Needed: the piece between the tilt motor of a small camera gimbal and its circuit board. Measure from the motor's axis and mounting face, z = 0; the motor lies toward +z.

- Motor: 18.6 mm flange, 9 mm pilot, M1.6 countersunk screws from the board's side on radius 7.5 at 30°, 150° and 270°. Its three-pin connector, 4.2 × 1.8 mm, passes through at y = 7.
- A 19 mm can turns from z = 3.7 upward.
- Board against z = -2.2: radius 10.25, plus a box 20.5 mm wide to y = 22.5. Its driver parts stand toward +z in the box, beyond the can.
- A cover behind the board is held by M1.6 screws reaching z = -0.3 at (-8.1, 8.1), (8.1, 8.1) and (-8.1, 20.3), and set by 2 mm dowels reaching z = -0.2 at (3.4, -7.6) and (8.1, 20.3).
- Landing: 44 N sideways on the motor at z = 8.65.
- Outdoors, dry; 20,000 a year.

Only 44 × 8.65 = 380 N·mm reaches the motor's seat, so a floor of 1.8 mm under the flange will do. The board rests on a rim of about 1.2 mm and on bosses. Inside them the floor is 0.4 mm lower, and the motor screws' heads are sunk level with it, so they stay off the board.

Beside the can the housing rises to z = 5.5 as a hollow box, which gives the driver parts their height without making the motor's end any thicker. The wall facing the can is curved and stands about 0.35 mm off it at its mouth.

For 20,000 a year I die-cast it in A380, parted at the board's face. Pilot bore and dowel holes are then cut in one holding from that side, because the cover's bearing must line up with the motor through them. The motor's seat is faced from the other side. The cover's threads are 3.4 mm deep and sit in cast bosses.

The model, in FreeCAD:

```python
"""Tilt housing."""

import math
import FreeCAD as App
import Part
from FreeCAD import Vector

DRAFT = 1.5
CORE_DRAFT = 3
WALL = 1.2
CAST_R, FLOOR_R, EDGE_R = 0.9, 0.5, 0.4
M16 = 1.6
M16_CLEAR = 1.8
M16_HEAD = 2.8
PILOT = 9
PLUG_Y = 7
LEAD_IN = 0.3
MOTOR_SCREW_R = 7.5
MOTOR_SCREWS = [(MOTOR_SCREW_R * math.cos(math.radians(a)), MOTOR_SCREW_R * math.sin(math.radians(a))) for a in (30, 150, 270)]
HEADER_SLOT = (6.5, 2.5)
HOUSING_T, RELIEF = 2.2, 0.4
TILT_BOX_TOP = 5.5
COVER_THREAD = 3.4
BOSS_D = 3.8
DOWEL_D = 2
DOWEL_LEN = 5
DOWEL_Z = -5.2
DOWEL_ROOM = 0.7
TILT_R, TILT_BOX_FROM, TILT_BOX_TO = 10.25, 3.5, 22.5
CAN_CLEAR_R = 9.9
TILT_SCREWS = [(-8.1, 8.1), (8.1, 8.1), (-8.1, 20.3)]
TILT_DOWELS = [(3.4, -7.6), (8.1, 20.3)]


def profile(arcs, z, inset=0):
    """A closed wire of arcs (x, y, radius) and their tangents, counterclockwise; hollow arcs have a negative radius."""
    arcs = [(Vector(x, y, z), r - inset) for x, y, r in arcs]
    normals = []
    for (c1, r1), (c2, r2) in zip(arcs, arcs[1:] + arcs[:1]):
        d = c2 - c1
        square = d.x ** 2 + d.y ** 2
        gap = square - (r1 - r2) ** 2
        along = (r1 - r2) / square
        across = math.sqrt(gap) / square if gap > 1e-9 else 0
        normals.append(math.atan2(along * d.y - across * d.x, along * d.x + across * d.y))

    def point(centre, r, angle):
        return centre + Vector(r * math.cos(angle), r * math.sin(angle), 0)

    edges = []
    for i, (centre, r) in enumerate(arcs):
        first, last = normals[i - 1], normals[i]
        if r > 0:
            sweep = (last - first) % (2 * math.pi)
        else:
            sweep = -((first - last) % (2 * math.pi))
        end = point(centre, r, last)
        edges.append(Part.Arc(point(centre, r, first), point(centre, r, first + sweep / 2), end).toShape())
        following, next_r = arcs[(i + 1) % len(arcs)]
        start = point(following, next_r, last)
        if end.distanceToPoint(start) > 1e-5:
            edges.append(Part.LineSegment(end, start).toShape())
    return Part.Wire(edges)


def round_end(solid, z, radius):
    """The solid with round edges at height z."""
    edges = [e for e in solid.Edges if all(abs(v.Z - z) < 1e-5 for v in e.Vertexes)]
    return solid.makeFillet(radius, edges)


def drafted(arcs, start, end, angle, radius):
    """The profile, full size at height start, narrowing on its way to height end, where its edges are round."""
    inset = abs(end - start) * math.tan(math.radians(angle))
    solid = Part.makeLoft([profile(arcs, start), profile(arcs, end, inset)], True, True)
    return round_end(solid, end, radius)


def tilt_outline():
    return [(0, 0, TILT_R), (TILT_R - 1, TILT_BOX_TO - 1, 1), (1 - TILT_R, TILT_BOX_TO - 1, 1)]


def corner_at(boss, distance, side):
    """The round corner beside a boss, its centre at a distance from the motor's axis."""
    x, y = boss
    d = math.hypot(x, y)
    along = (d ** 2 + distance ** 2 - (BOSS_D / 2 + CAST_R) ** 2) / (2 * d)
    across = side * math.sqrt(distance ** 2 - along ** 2)
    return ((x * along - y * across) / d, (y * along + x * across) / d, CAST_R)


def room(inset, can_radius=None):
    """What is hollow inside the outline: the bosses stay, and the corners are round."""
    r = TILT_R - inset
    side = r - CAST_R
    top = TILT_BOX_TO - inset - CAST_R
    reach = BOSS_D / 2 + CAST_R
    x, front = TILT_SCREWS[1]
    back = TILT_DOWELS[1][1]
    dy = math.sqrt(reach ** 2 - (side - x) ** 2)
    dx = math.sqrt(reach ** 2 - (top - back) ** 2)
    right = [
        (x, front, -BOSS_D / 2),
        (side, front + dy, CAST_R),
        (side, back - dy, CAST_R),
        (x, back, -BOSS_D / 2),
        (x - dx, top, CAST_R),
    ]
    left = [(-px, py, pr) for px, py, pr in reversed(right)]
    if can_radius:
        # only beside the can
        start = [
            corner_at(TILT_SCREWS[0], can_radius + CAST_R, -1),
            (0, 0, -can_radius),
            corner_at(TILT_SCREWS[1], can_radius + CAST_R, 1),
        ]
    else:
        dowel = TILT_DOWELS[0]
        start = [
            (-side, front - dy, CAST_R),
            (0, 0, r),
            corner_at(dowel, side, -1),
            (dowel[0], dowel[1], -BOSS_D / 2),
            corner_at(dowel, side, 1),
            (0, 0, r),
            (side, front - dy, CAST_R),
        ]
    return start + right + left


def motor_seat(face, screws):
    """What is machined out of the housing besides the dowel holes: pilot bore, way for the motor's socket, motor screws and the cover's threads."""
    depth = HOUSING_T + face
    length, width = HEADER_SLOT
    slot_x = (length - width) / 2
    slot = profile([(slot_x, PLUG_Y, width / 2), (-slot_x, PLUG_Y, width / 2)], -HOUSING_T)
    cuts = [
        Part.makeCylinder(PILOT / 2, depth, Vector(0, 0, -HOUSING_T)),
        Part.Face(slot).extrude(Vector(0, 0, depth)),
        Part.makeCone(PILOT / 2, PILOT / 2 + LEAD_IN, LEAD_IN, Vector(0, 0, face - LEAD_IN)),
    ]
    for x, y in MOTOR_SCREWS:
        cuts.append(Part.makeCylinder(M16_CLEAR / 2, depth, Vector(x, y, -HOUSING_T)))
        cuts.append(Part.makeCone(M16_HEAD / 2, M16_CLEAR / 2, (M16_HEAD - M16_CLEAR) / 2, Vector(x, y, RELIEF - HOUSING_T)))
    for x, y in screws:
        cuts.append(Part.makeCylinder(M16 / 2, COVER_THREAD, Vector(x, y, -HOUSING_T)))
    return cuts


def tilt_housing_casting():
    housing = drafted(tilt_outline(), -HOUSING_T, TILT_BOX_TOP, DRAFT, EDGE_R)
    lean = TILT_BOX_TOP * math.tan(math.radians(DRAFT))

    x, y = -2 * TILT_R, -2 * TILT_R
    front = Part.makePolygon([
        Vector(x, y, 0),
        Vector(x, TILT_BOX_FROM - lean, 0),
        Vector(x, TILT_BOX_FROM, TILT_BOX_TOP),
        Vector(x, y, TILT_BOX_TOP),
        Vector(x, y, 0),
    ])
    housing = housing.cut(Part.Face(front).extrude(Vector(4 * TILT_R, 0, 0)))

    can = Part.makeCone(CAN_CLEAR_R - lean, CAN_CLEAR_R, TILT_BOX_TOP)
    housing = housing.cut(round_end(can, 0, FLOOR_R))

    relief = Part.Face(profile(room(WALL), -HOUSING_T)).extrude(Vector(0, 0, RELIEF))
    housing = housing.cut(relief)
    core = room(WALL + 0.05, CAN_CLEAR_R + WALL - 0.1)
    housing = housing.cut(drafted(core, RELIEF - HOUSING_T, TILT_BOX_TOP - WALL, CORE_DRAFT, FLOOR_R))
    return housing.removeSplitter()


housing = tilt_housing_casting()
for cut in motor_seat(0, TILT_SCREWS):
    housing = housing.cut(cut)
for x, y in TILT_DOWELS:
    housing = housing.cut(Part.makeCylinder(DOWEL_D / 2, DOWEL_Z + DOWEL_LEN + HOUSING_T + DOWEL_ROOM, Vector(x, y, -HOUSING_T)))

result = housing.removeSplitter()
Part.show(result)
```
